A scrubbing robot needs at least 15 L of clean water around its dirty-water tank, an upright oval of 117 mm radius about two centres. From the robot's middle on the tray that bears both, those centres lie 62 mm back and 47 mm to each side. Frame sides stand 216 mm left and right, a panel's screws begin 129 mm ahead, the space ends 215 mm behind, and the roof is 342 mm up. A rinse hose reaches the dirty tank from the rear, and a 10 mm drain tube comes down behind that tank, 185 mm back and 103 mm to the right. Filling necks for caps with a 27 mm plug and a 40 mm skirt pass 48 mm roof holes, 160 mm back and 163 mm to each side, and end 360 mm up. Pipe fittings and a probe need 16 mm holes in the floor at (-10, 182), (-178, 148) and (-10, -182). 2,000 a year.

A horseshoe, open to the rear for the rinse hose and the drain tube, fills the space and keeps the water centred from side to side. It is a closed hollow with a deep recess, which rotational moulding makes in one piece with a cheap tool; HDPE suits that, and in a grade that resists stress cracking it stands detergent.

The body is 320 x 424 x 334 mm with a 3.2 mm wall. Its inside plan averages 490 cm², so it holds about 16 L. Empty, it clears the dirty tank by 3 mm and the frame by 4 mm.

Full, its front bulges toward the panel's screws. The water presses on it with 0.0016 MPa on average. A clamped 320 mm square of this wall, with a modulus of 800 MPa and so a plate stiffness of 2,600 N mm, would bulge by 0.00126 x 0.0016 x 320^4 / 2,600 = 8 mm. The beads take off about a third, but creep can double the rest to about 11 mm. With its front 125 mm ahead the tank would hold 17 L, but at mid-height the screws would be only 6 mm away, and their ends would wear the wall right beside the electronics. So the front stands 115 mm ahead: at mid-height the screws are 16 mm away, and about 5 mm stay free when the tank is full.

The walls have 0.6 degrees of draft and 10 mm edges, and shallow beads, about 5 mm deep, stiffen the flats against the water. The two 40 mm necks are moulded closed and cut open to 26 mm afterwards. The floor's holes are cut in the same jig, since moulded holes would wander with the shrinkage.

The model, in CadQuery:

```python
"""Clean tank. X points ahead and Y left from the robot's middle; Z counts from the floor, 284 mm below the tray's top."""

import math
import cadquery as cq

TRAY_Z = 281
TRAY_T = 3
TRAY_TOP = TRAY_Z + TRAY_T
MOUTH_X = -62
MOUTH_Y = 47
NECK = (-160, 163)
NECK_D = 40
SIDES = (1, -1)
TANK_Z = (TRAY_TOP, 618)
TANK_WALL = 3.2
TANK_EDGE = 10
RECOVERY_R = 117
CLEAN = (-205, 115, 212)  # rear, front, half width; the front leaves room for its bulge when full
TANK_PORTS = ((-10, 182), (-178, 148))
PROBES = ((0, 0), (-10, -182))


def outline(plane, corners):
    """A closed wire on a workplane through corners (u, v) or (u, v, radius)."""
    points, spans = [cq.Vector(*c[:2]) for c in corners], []
    for before, at, after, corner in zip(points[-1:] + points, points, points[1:] + points[:1], corners):
        a, b, r = (before - at).normalized(), (after - at).normalized(), corner[2] if len(corner) > 2 else 0
        half = a.getAngle(b) / 2
        reach = r / math.tan(half)
        spans.append((at + a * reach, at + (a + b).normalized() * (r / math.sin(half) - r), at + b * reach) if r else (at,))
    start = spans[-1][-1]
    sketch = plane.moveTo(start.x, start.y)
    for span in spans:
        sketch = sketch.lineTo(span[0].x, span[0].y)
        if len(span) == 3:
            sketch = sketch.threePointArc(span[1], span[2])
    return sketch.close()


def both(*points):
    """The points, and their mirror images on the right."""
    return [(x, s * y) for x, y in points for s in SIDES]


def mirrored(corners):
    return [*corners, *((x, -y, *r) for x, y, *r in corners[::-1])]


def tank_body(plan, w):
    """A tank from its plan, with 0.6 degrees of draft and round edges; w: how far inside its faces."""
    z0, z1 = TANK_Z[0] + w, TANK_Z[1] - w
    top = plan(w).val()
    bottom = top.offset2D((z0 - z1) * math.tan(math.radians(0.6)), "intersection")[0]
    body = cq.Solid.makeLoft([top.translate(cq.Vector(0, 0, z1)), bottom.translate(cq.Vector(0, 0, z0))])
    return cq.Workplane(obj=body).faces("|Z").edges().fillet(TANK_EDGE - w)


def clean_plan(w):
    """A horseshoe round the recovery tank, open to the rear; beads stiffen its flats."""
    (x0, x1, y), r, gap = CLEAN, RECOVERY_R + 3 + w, 118 + w
    bead = lambda u, flip: [(u + flip * (22 + 0.13 * w), w, 30 - w), (u, 6 + 1.04 * w, 30 + w), (u - flip * (22 + 0.13 * w), w, 30 - w)]
    front, side = [(x1 - d, u, r) for u, d, r in bead(65, -1)], [(u, y - d, r) for u, d, r in bead(30, 1)]
    return outline(
        cq.Workplane("XY"),
        mirrored([
            *front,
            (x1 - w, y - w, 45 - w),
            *side,
            (x0 + w, y - w, 45 - w),
            (x0 + w, gap, 25 - w),
            (MOUTH_X - 99 - 0.414 * w, gap, 25 - w),
            (MOUTH_X - 50 - 0.414 * w, MOUTH_Y + r, 100 + w),
            (MOUTH_X + r, MOUTH_Y + r, r),
        ]),
    )


def clean_body(w):
    r, top = NECK_D / 2, TANK_Z[1] - w
    root = [(r + 0.2, 610), (r + 0.2, top), (r - w, top, w)] if w else [(r + 0.1, 610)]
    profile = [(0, 610), *root, (r - w - 0.3, 644 - w, 6.5 - w), (0, 644 - w)]
    body = tank_body(clean_plan, w)
    for x, y in both(NECK):
        neck = outline(cq.Workplane("XZ", origin=(x, y, 0)), profile).revolve(360, (0, 0), (0, 1))
        body = body.union(neck)
    return body


ports = cq.Workplane("XY", origin=(0, 0, TANK_Z[0])).pushPoints([*TANK_PORTS, PROBES[1]]).circle(16 / 2).extrude(6)
mouths = cq.Workplane("XY", origin=(0, 0, 644)).pushPoints(both(NECK)).circle(26 / 2).extrude(-5)

result = clean_body(0).cut(clean_body(TANK_WALL)).cut(ports).cut(mouths)
```
